This is the rear half of a quadcopter's body cover; 50 a year. Take X forward from the rotor centre and Z up from the craft's underside, in mm. The cover stands on the frame's floor at Z 1.4, 80 wide, and meets the nose cover at X 24.4. There the nose is 37.4 half wide at Z 29, 34 at Z 42, 27.5 at Z 52 and 18 at Z 58.8, under a crown at 58.9. Two 2 mm pins at Y ±8, Z 55 line the halves up. M2 screws enter the frame's bosses sideways at (0, ±37), Z 4.8, and their heads bear at Y ±39.6. Behind X -24.7 the arms' sockets rise to Z 26.3; they are 17.6 wide and run out from the rotor centre at 45 degrees. Electronics reach Z 54.6 near the middle and need cooling air in forward flight. The battery, its plugs and the aerials pass out at the tail, as far back as X -118; the whip aerial, 3 mm thick, leans back through (-117, -17) at Z 46, beside the cover. Propeller discs of 152 mm turn at (-119.7, ±119.7), between Z 43.5 and 51.

A cover carries little load, so it is a 1 mm PLA shell, two beads thick. It is printed standing on its joint face, tail up, 144 mm tall, so the roof needs no support inside; only the scoop's lip is propped from the bed.

Air comes in at three places. At X -22.4 the roof steps up from 58.7 to a crown of 62.5, which leaves a mouth 2.8 mm high in the middle. At the joint the shoulders stand out past the nose's, and make a scoop on each side. The air leaves by the tail, which is open below a visor that narrows to X -120 and stays clear between the discs.

Below Z 26.6 the skirt is cut away behind the front of the rear sockets. The cut's slanting front edge passes the sockets' flanks at 0.3 mm. If the cut started 0.3 mm further back, only 0.1 would be left, which printing errors can close. Bosses under the roof take the pins, which are glued into this half. The side screws bear on pads 6.4 mm across and 2.6 mm thick, as the bare skin is too thin for their heads.

The part in build123d (millimetres):

```python
"""Canopy rear."""

from build123d import *

UP, DOWN = (Align.CENTER, Align.CENTER, Align.MIN), (Align.CENTER, Align.CENTER, Align.MAX)
M2_CLEAR = 2.4
GAP = 0.3  # by which the pins' holes are wider than the pins, for the glue
LEAD_IN = 0.4
SKIN = 1
FLOOR = 1.4  # the frame's floor, on which the canopy's rim stands
POD_HALF, POD_TOP = 40, FLOOR + 57.5
SPLIT_X = 24.4  # the canopy is longer than a hobby printer's bed, and is parted at the roof's crease
SCOOP_X = -22.4
VISOR_X = -78
TAIL_X = -120
NOTCH_X = -24.1  # the front of the cut-out over the arms, whose slanting edge clears the sockets' flanks by 0.3
NOTCH_Z = 26.6
SCOOP_SIDE = [(39.6, 22), (37.3, 35), (32, 45.5), (24, 55.3), (14.7, 58.6)]
VISOR_SIDE = [(39.8, 22), (36.8, 34), (30.5, 42.8), (21, 48.6), (10, 51.5)]
WAIST = [
    (SCOOP_X, SCOOP_SIDE, 58.7),
    (1, [(39.2, 22), (37, 36.5), (33.3, 47.2), (25.2, 56.9), (16.3, 58.7)], 58.8),
    (SPLIT_X, [(38.4, 22), (36.4, 38), (34.6, 48.8), (26.5, 58.4), (18, 58.8)], POD_TOP),
]
BACK = [
    (VISOR_X, VISOR_SIDE, 52.2),
    (-50, [(39.8, 22), (37.2, 34.5), (31.3, 44), (22.5, 52.4), (12.5, 55.8)], 58),
    (SCOOP_X, SCOOP_SIDE, 62.5),  # its crown stands over the waist's flat roof: the roof scoop
]
VISOR = [
    (TAIL_X, [(9, 46.8), (8, 47), (7, 47.1), (5.5, 47.3), (3, 47.5)], 47.6),
    (-116, [(15, 46.6), (13.3, 47), (11.5, 47.3), (9, 47.7), (5, 48.1)], 48.3),
    (-110, [(21, 46.6), (18.5, 47.3), (15.5, 47.9), (12, 48.4), (6.5, 48.9)], 49.2),
    (-102, [(27, 46), (24, 47.2), (20.5, 48.2), (15.5, 49.1), (8, 49.8)], 50.1),
    (-94, [(32.5, 43.5), (29.5, 45.4), (25, 47.5), (18.5, 49.2), (9, 50.5)], 50.9),
    (-86, [(37, 37.5), (34, 41.5), (28.5, 45.8), (20.3, 49), (9.5, 51)], 51.5),
    (VISOR_X, VISOR_SIDE, 52.2),
]
DOWEL_D, DOWEL_L, DOWEL_Y, DOWEL_Z, DOWEL_BOSS_D = 2, 10, 8, 55, 5.6
CANOPY_SCREW_Z = 4.8
SIDE_SCREW = (0, 39.6, 90)
SEAT_D, SEAT_T, SPOT_D = 6.4, 2.6, 4.6


def mirrored(points):
    return [(-a, b) for a, b in points]


def inward(points, depths):
    """The points of a left side, listed from below, each moved into the shell by its depth."""
    moved = []
    for k, ((y, z), depth) in enumerate(zip(points, depths)):
        along = (Vector(points[min(k + 1, len(points) - 1)]) - Vector(points[max(k - 1, 0)])).normalized()
        moved.append((y - depth * along.Y, z + depth * along.X))
    return moved


def curve(points):
    """A spline with evenly spaced knots, so that the sections of a loft match point for point."""
    return Edge.make_spline([Vector(p) for p in points], parameters=list(range(len(points))))


def even(rows, count):
    """Rows at even steps, on curves that pass through the given ones without overshooting: a loft through uneven sections bulges."""
    flat = [(row[0], *(v for point in row[1] for v in point), *row[2:]) for row in rows]
    steps = [max(abs(v - u) for u, v in zip(a, b)) for a, b in zip(flat, flat[1:])]
    rates = [[(v - u) / h for u, v in zip(a, b)] for a, b, h in zip(flat, flat[1:], steps)]
    slopes = [rates[0], *([2 * p * q / (p + q) if p * q > 0 else 0 for p, q in zip(a, b)] for a, b in zip(rates, rates[1:])), rates[-1]]
    out, end = [], 1 + 2 * len(rows[0][1])
    for i in range(count):
        s, k = i * sum(steps) / (count - 1), 0
        while k < len(steps) - 1 and s > steps[k]:
            s, k = s - steps[k], k + 1
        t, h = s / steps[k], steps[k]
        r = [(1 + 2 * t) * (1 - t) ** 2 * a + t * (1 - t) ** 2 * h * p + t * t * (3 - 2 * t) * b + t * t * (t - 1) * h * q
             for a, b, p, q in zip(flat[k], flat[k + 1], slopes[k], slopes[k + 1])]
        out.append((r[0], list(zip(r[1:end:2], r[2:end:2])), *r[end:]))
    return out


def arch(x, side, crown, skirt=False):
    """A section through the rear shell's wall: flanks, shoulders and roof, with or without the skirt below them."""
    inner = [*inward(side, [SKIN] * len(side))[:-1], (side[-1][0], side[-1][1] - SKIN)]
    with BuildSketch(Plane.YZ.offset(x)) as section:
        with BuildLine():
            for half, top in ((side, crown), (inner, crown - SKIN)):
                add(curve([half[-1], (0, top), mirrored(half)[-1]]))
                for points in (half, mirrored(half)):
                    add(curve(points[:-1]))
                    Line(*points[-2:])
            hem = [side[0], *([(POD_HALF, FLOOR), (POD_HALF - SKIN, FLOOR)] if skirt else []), inner[0]]
            Polyline(hem)
            Polyline(mirrored(hem))
        make_face()
    return section.sketch


def screw_seats(x, half, heading):
    """The planes on which the heads of a pair of canopy screws bear, left and right."""
    return [Plane((x, s * half, CANOPY_SCREW_Z), x_dir=(0, 0, 1), z_dir=Vector(1, 0).rotate(Axis.Z, s * heading)) for s in (1, -1)]


def led_in(d):
    """The first sizes of a hole of that diameter with a lead-in chamfer."""
    return d / 2, d / 2 + LEAD_IN


def dowel_bosses(way):
    """Under the roof, on one side of the canopy's joint"""
    length, top = DOWEL_L / 2 + 2, POD_TOP - SKIN / 2
    with BuildPart() as bosses:
        with BuildSketch(Plane.YZ.offset(SPLIT_X)):
            with Locations((DOWEL_Y, DOWEL_Z), (-DOWEL_Y, DOWEL_Z)):
                Circle(DOWEL_BOSS_D / 2)
                Rectangle(DOWEL_BOSS_D, top - DOWEL_Z, align=(Align.CENTER, Align.MIN))
        extrude(amount=way * length)
        split(bisect_by=Plane((SPLIT_X, 0, top), z_dir=(0.15, 0, 1)), keep=Keep.BOTTOM)  # trims only the nose's bosses, under its sloping roof; takes nothing off this half's
    return bosses.part


DOWELS = [Plane.YZ.offset(SPLIT_X) * Pos(y, DOWEL_Z) for y in (DOWEL_Y, -DOWEL_Y)]

with BuildPart() as canopy:
    loft([arch(*row, skirt=True) for row in WAIST])
    loft([arch(*row, skirt=True) for row in BACK])
    loft([arch(*row) for row in even(VISOR, 14)])
    with BuildSketch():  # cut away over the rear arms, with an edge bevelled along the sockets
        Polygon((TAIL_X, -45), (NOTCH_X - 8, -45), (NOTCH_X, -37), (NOTCH_X, 37), (NOTCH_X - 8, 45), (TAIL_X, 45), align=None)
    extrude(amount=NOTCH_Z, mode=Mode.SUBTRACT)
    add(dowel_bosses(-1))
    with Locations(*DOWELS):
        CounterSinkHole(*led_in(DOWEL_D + GAP), DOWEL_L / 2)
    with Locations(*screw_seats(*SIDE_SCREW)):
        Cylinder(SEAT_D / 2, SEAT_T, align=DOWN)
        Cylinder(SPOT_D / 2, SEAT_T, align=UP, mode=Mode.SUBTRACT)
        Hole(M2_CLEAR / 2, SEAT_T)

result = canopy.part
```
